- Bridges the gap between the two arms of a tipping scoop, so that litter sliding back over them does not drop through. The smallest piece is 14 mm thick; a full load is 22 g.
- Datum: the axis of the arms' knees, at the middle of the scoop.
- The arms are 7.8 mm wide and 7.4 mm deep, and lie 20.1 to 27.9 mm from the centre. From the scoop's pivot they run straight for 32 mm to the knee, turn down by 53.13 degrees, and run on for 16 mm to a cross axle 4.8 mm thick. The knee's outside is round, with a 3.7 mm radius.
- Below the knee, brackets stand outside the arms, with their inner faces 28.1 mm from the centre.
- The litter slides on the outer face of the bend.
- The scoop dips in water at every stroke. One is wanted.

Between the arms there is a gap of 40.2 mm, wide enough to lose a piece that turns end on. A thin sheet over both arms closes it and adds almost nothing to the weight that has to be lifted.

I use clear PET film, 0.3 mm thick: smooth, and indifferent to water. It is laser-cut and folded warm. At 55 mm wide it lies on almost the full width of both arms, where tape holds it, and clears each bracket by 0.6 mm.

The fold has an inside radius of 3.7 mm and turns through 53.13 degrees, so it hugs the knee and leaves no step to catch the litter. From the knee the film runs 28 mm toward the pivot, ending 4 mm short of its axis. The other way it drops 11 mm and stops 2.6 mm above the cross axle.

The model, in build123d:

```python
"""Arm film, drawn with its outer face down, at z = 0. The axis of the arms' knees is the line y = 0, z = 4;
the scoop's pivot lies toward -y, and the fold toward +y."""

import math
from build123d import *

X = Vector(1, 0, 0)
BEAM_W = 7.4
BEND = math.degrees(math.atan2(4, 3))         # the arms' 3-4-5 bend
FILM_T, ARM_FILM, ARM_FILM_DROP = 0.3, (55, 28), 11       # the arms' film runs on over the knee, and ends above the cross bar


def heading(degrees):
    """A direction in the YZ plane, counted from +y toward +z."""
    return Vector(0, math.cos(math.radians(degrees)), math.sin(math.radians(degrees)))


def flap(width, leg, radius, thickness, angle=90):
    """A strip of film that leaves the x axis toward +y, is folded up through `angle`, and runs on for `leg`."""
    fold = Axis((0, 0, radius + thickness), X)
    with BuildPart() as part:
        with BuildSketch(Plane.XZ) as edge:
            Rectangle(width, thickness, align=(Align.CENTER, Align.MIN))
        revolve(axis=fold, revolution_arc=angle)
        extrude(edge.sketch.rotate(fold, angle), amount=leg, dir=heading(angle))
    return part.part


knee = flap(ARM_FILM[0], ARM_FILM_DROP, BEAM_W / 2, FILM_T, BEND)
with BuildPart() as part:
    Box(*ARM_FILM, FILM_T, align=(Align.CENTER, Align.MAX, Align.MIN))
    add(knee)

result = part.part
```
